A 52 kg benchtop press has a base 488 mm long and only 108 mm deep, and needs a foot at each end that joins it to the bench with two M10 bolts. The base's end plate stands upright with its lower edge 5 mm above the bench, and has two 11 mm holes for M10 bolts, 27 mm above the bench and 24 mm to either side of the middle. Pressing forces stay inside the frame, but the user, who stands in front, pushes a handle sideways with up to 450 N at 650 mm above the bench, which lifts one foot with about 300 N. The press may be at most 500 mm deep; 4,000 feet a year, used in damp air.

An angle does both jobs: one leg stands against the end plate, the other lies on the bench. It is laser-cut from 4 mm S235 and bent once, with a 5 mm inside radius, then painted all over, as bare S235 would rust in the damp air.

The foot is 450 mm long, inside the 500 mm limit, and its bench holes are 386 mm apart, well in front of and behind the 108 mm base. The standing leg is 42 mm high and the flat one 38 mm wide.

With the bench holes 23 mm outside the end plate, the push lifts one foot with (450 N x 650 mm - 510 N x 267 mm) / 534 mm = 293 N, about 150 N a bolt. Carried by a strip only 20 mm wide, that is 150 N x 21 mm / 53 mm³ = 59 MPa.

All holes are 11 mm and at least 8 mm clear of the bend, so bending does not stretch them. The standing leg is cropped at both ends, so no 42 mm high corner points at the user.

The model, in OpenSCAD:

```openscad
// Foot.

$fn = 96;

CLEAR_M10 = 11;
FOOT_L = 450;
FOOT_W = 38;
FOOT_H = 42;
FOOT_CROP = 32;
FOOT_TIP = 11;
FOOT_HOLE_X = 23;
FOOT_HOLE_Y = 193;
FOOT_BOLT_Y = 24;
FOOT_BOLT_Z = 27;
SHEET_T = 4;
BEND_R = 5;
CORNER_R = 4;
eps = 0.1;

function arc(c, r, from, to, n = 24) =
    [for (i = [0 : n]) let (a = from + (to - from) * i / n) c + r * [cos(a), sin(a)]];

// Bent sheet along y: one leg lies toward +x, the other stands.
module angle_section(width, height, length) {
    bend = [SHEET_T + BEND_R, SHEET_T + BEND_R];
    rotate([90, 0, 0])
        linear_extrude(length, center = true)
            polygon(concat(
                [[width, 0], [width, SHEET_T]],
                arc(bend, BEND_R, 270, 180),
                [[SHEET_T, height], [0, height]],
                arc(bend, BEND_R + SHEET_T, 180, 270)
            ));
}

module both_sides() {
    children();
    mirror([0, 1, 0]) children();
}

module corner_cut() {
    translate([FOOT_W - CORNER_R, FOOT_L / 2 - CORNER_R, -eps])
        linear_extrude(SHEET_T + 2 * eps)
            difference() {
                square(CORNER_R + eps);
                circle(CORNER_R);
            }
}

module end_crop() {
    rotate([90, 0, 90])
        linear_extrude(2 * (SHEET_T + eps), center = true)
            polygon([
                [FOOT_L / 2, FOOT_TIP],
                [FOOT_L / 2 + eps, FOOT_TIP],
                [FOOT_L / 2 + eps, FOOT_H + eps],
                [FOOT_L / 2 - FOOT_CROP, FOOT_H + eps],
                [FOOT_L / 2 - FOOT_CROP, FOOT_H]
            ]);
}

module foot() {
    difference() {
        angle_section(FOOT_W, FOOT_H, FOOT_L);
        both_sides() {
            corner_cut();
            end_crop();  // cropped ends
            translate([FOOT_HOLE_X, FOOT_HOLE_Y, -eps])  // for M10 bench bolts
                cylinder(h = SHEET_T + 2 * eps, d = CLEAR_M10);
            translate([-eps, FOOT_BOLT_Y, FOOT_BOLT_Z])
                rotate([0, 90, 0])
                    cylinder(h = SHEET_T + 2 * eps, d = CLEAR_M10);
        }
    }
}

foot();
```
